If someone knocks a robot's light arm sideways, it should give way by 25 degrees and then come back. This is the fixed half of that joint. Datum: the vertical pin, 8 mm m6, 45 long.

The moving block on the pin is 35.0 mm high over its bush flanges and 40 wide. Its heel is a flat 18 mm wide, 8 mm behind the pin, with flanks falling away at 25 degrees. A round plunger, 25.92 mm in diameter and 20.5 long, presses on the heel from behind. Its spring pushes with 490 N at rest and 790 at full swing.

A flat plate 32 mm behind the pin closes the joint and backs the spring. It is 46 high, with 4.5 mm holes at ±12 across and ±16 up. A servo, 34 mm high, starts 10 mm ahead of the pin and swings too. Build for 50 robots a year.

The pin, the plunger's bore and the stop must agree to tenths, so I mill this from one block of 6061 in three set-ups and ream the pin's hole through both ears in one pass. Fifty a year doesn't call for a casting.

The block is 36 wide, 46 high and 41 long. A slot of 35.2 mm leaves the moving block 0.2 mm of play between two ears of 5.4 mm. At 790 N each ear sees 395 N on 5.4 x 8 mm, only 9 MPa. The ears end 9 mm ahead of the pin, and the servo swings between their heights.

The slot's floor lies 11.05 mm behind the pin. At 25 degrees the heel's flank comes flat against it, so the housing is its own stop, without a peg. A 26 mm bore from the back guides the plunger with 0.08 mm of play. Four M4 threads, 14 deep, stand in the corners around it, with 5 mm of metal between.

The model, in build123d:

```python
"""Swivel housing."""

from math import cos, radians, sin
from build123d import *

CORNERS = {"front left": (1, -1), "front right": (-1, -1), "rear left": (1, 1), "rear right": (-1, 1)}
PITCH = {2.5: 0.45, 3: 0.5, 4: 0.7, 5: 0.8, 6: 1, 8: 1.25}  # ISO metric coarse
SWIVEL_AHEAD, SWIVEL_RANGE, SWIVEL_W, SWIVEL_H, SWIVEL_NOSE, SWIVEL_SCREW = 32, 25, 36, 46, 9, (12, 16)
BLOCK_H = 33
HEEL = 8
HEEL_W = 18
SWIVEL_PIN_D = 8
SWIVEL_BUSH_FLANGE = 1
PLUNGER_D = 26
PLAY = 0.2  # of the moving block, over its bush flanges, between the ears
X, Y, Z = Vector(1, 0, 0), Vector(0, 1, 0), Vector(0, 0, 1)
LOW, HIGH = (Align.CENTER, Align.CENTER, Align.MIN), (Align.CENTER, Align.CENTER, Align.MAX)
CUT = Mode.SUBTRACT


def block(x0, x1, y0, y1, z0, z1, mode=Mode.ADD):
    with Locations(((x0 + x1) / 2, (y0 + y1) / 2, (z0 + z1) / 2)):
        Box(abs(x1 - x0), abs(y1 - y0), abs(z1 - z0), mode=mode)


def rod(d, z0, z1, at=((0, 0),), mode=Mode.ADD):
    with Locations(*[(x, y, z0) for x, y in at]):
        Cylinder(d / 2, z1 - z0, align=LOW, mode=mode)


def seats(out, level, points):
    """Places on the face at that level which looks toward out; the points are its other two coordinates, in the order x, y, z."""
    k = [abs(v) for v in out].index(1)
    return [Plane((*p[:k], level, *p[k:]), x_dir=X if k == 2 else Z, z_dir=out).location for p in points]


def drill(places, d, depth):
    with Locations(*places):
        Cylinder(d / 2, depth, align=HIGH, mode=CUT)


def tap(places, m, depth):
    """A blind thread, with its core hole four pitches deeper."""
    drill(places, m, depth)
    drill(places, m - PITCH[m], depth + 4 * PITCH[m])


def outline(points, r=0):
    face = Face(Wire.make_polygon(points))
    face = face if face.normal_at().Z > 0 else Face(Wire.make_polygon(points[::-1]))
    return face.fillet_2d(r, face.vertices()) if r else face


def mirrored(x, y):
    return [(sx * x, sy * y) for sx, sy in CORNERS.values()]


def mirrored_loop(x, y):
    return [(x, y), (-x, y), (-x, -y), (x, -y)]


SWIVEL_HOLES = mirrored(*SWIVEL_SCREW)
SWIVEL_STOP = HEEL * cos(radians(SWIVEL_RANGE)) + HEEL_W / 2 * sin(radians(SWIVEL_RANGE))  # the block's flanks lie on the housing here
SWIVEL_GAP = BLOCK_H + 2 * SWIVEL_BUSH_FLANGE + PLAY
SWIVEL_THREAD = 14


def swivel_plan():
    return Plane.XZ * outline(mirrored_loop(SWIVEL_W / 2, SWIVEL_H / 2), 4)


with BuildPart() as housing:
    extrude(Pos(0, -SWIVEL_NOSE) * swivel_plan(), amount=SWIVEL_NOSE + SWIVEL_AHEAD, dir=Y)
    block(-SWIVEL_W, SWIVEL_W, -SWIVEL_NOSE, SWIVEL_STOP, -SWIVEL_GAP / 2, SWIVEL_GAP / 2, CUT)
    drill(seats(Y, SWIVEL_AHEAD, [(0, 0)]), PLUNGER_D, SWIVEL_AHEAD)
    tap(seats(Y, SWIVEL_AHEAD, SWIVEL_HOLES), 4, SWIVEL_THREAD)
    rod(SWIVEL_PIN_D, -SWIVEL_H / 2, SWIVEL_H / 2, mode=CUT)  # reamed in line for the m6 pin

result = housing.part
```
